At each end of its travel, an actuator's piston needs a soft stop for slow overruns. The same piece serves both ends, so 6,000 are needed a year.
- It sits in a round recess 3 mm deep. At the floor the recess is 37.2 mm in diameter for 1.85 mm; above that is a lip of 35.4 mm, whose last 0.5 mm opens at 45° to 36.4 mm at the rim.
- It has to stay in by itself and go in by hand.
- The piston must touch it 1 mm before reaching the recess's rim.
- The smaller of the two piston faces touches between 27.6 and 34.5 mm diameter.
- A 25 mm rod slides through the middle and mustn't rub.
- A stalled motor presses with 1,740 N.
- Greased surroundings, indoors.

The stop has to yield, recover and resist grease, which suits TPU. A moulding includes the fastening: a flange of 36.8 mm, 1.7 mm thick, squeezes past the 35.4 mm lip by 0.7 mm a side and opens behind it. That leaves 0.15 mm of axial play in the groove.

The total thickness is 4 mm, so 1 mm stands out of the 3 mm recess. A chamfer leaves its face 34 mm in diameter. On the smaller piston face, 1,740 N then spreads over π/4 x (34² - 27.6²) = 310 mm², or 5.6 MPa.

The body is 35 mm outside. The bore is 27 mm, opening to 27.4 mm at the flange, which gives the core its draft and keeps 1 mm from the rod all round. The mould parts at the top of the flange, away from the face that the piston meets.

The model, in build123d:

```python
"""Bumper. Its flange snaps behind the lip of the recess. z = 0 is the recess's floor, and z rises toward the piston."""

from build123d import *

LEAD_IN = 0.5
BUMPER_D, BUMPER_BORE, BUMPER_THICK = 35, 27, 4
BUMPER_FLANGE_D, BUMPER_FLANGE = 36.8, 1.7


def half_section(outside, bore=None):
    """The sketch of a turned piece, from its outline and its bore, both in rising z."""
    inside = bore or [(0, outside[0][1]), (0, outside[-1][1])]
    with BuildSketch(Plane.XZ) as section:
        Polygon(*[(d / 2, z) for d, z in inside[:1] + outside + inside[:0:-1]], align=None)
    return section.sketch


def barrel(d, start, end, first=LEAD_IN, last=LEAD_IN):
    """A plain outside diameter with a chamfer at either end."""
    return [(d - 2 * first, start)] * bool(first) + [(d, start + first), (d, end - last)] + [(d - 2 * last, end)] * bool(last)


outside = [*barrel(BUMPER_FLANGE_D, 0, BUMPER_FLANGE, LEAD_IN, 0), *barrel(BUMPER_D, BUMPER_FLANGE, BUMPER_THICK, 0)]
with BuildPart() as bumper:
    revolve(half_section(outside, [(BUMPER_BORE + 0.4, 0), (BUMPER_BORE, BUMPER_THICK)]), Axis.Z)

result = bumper.part
```
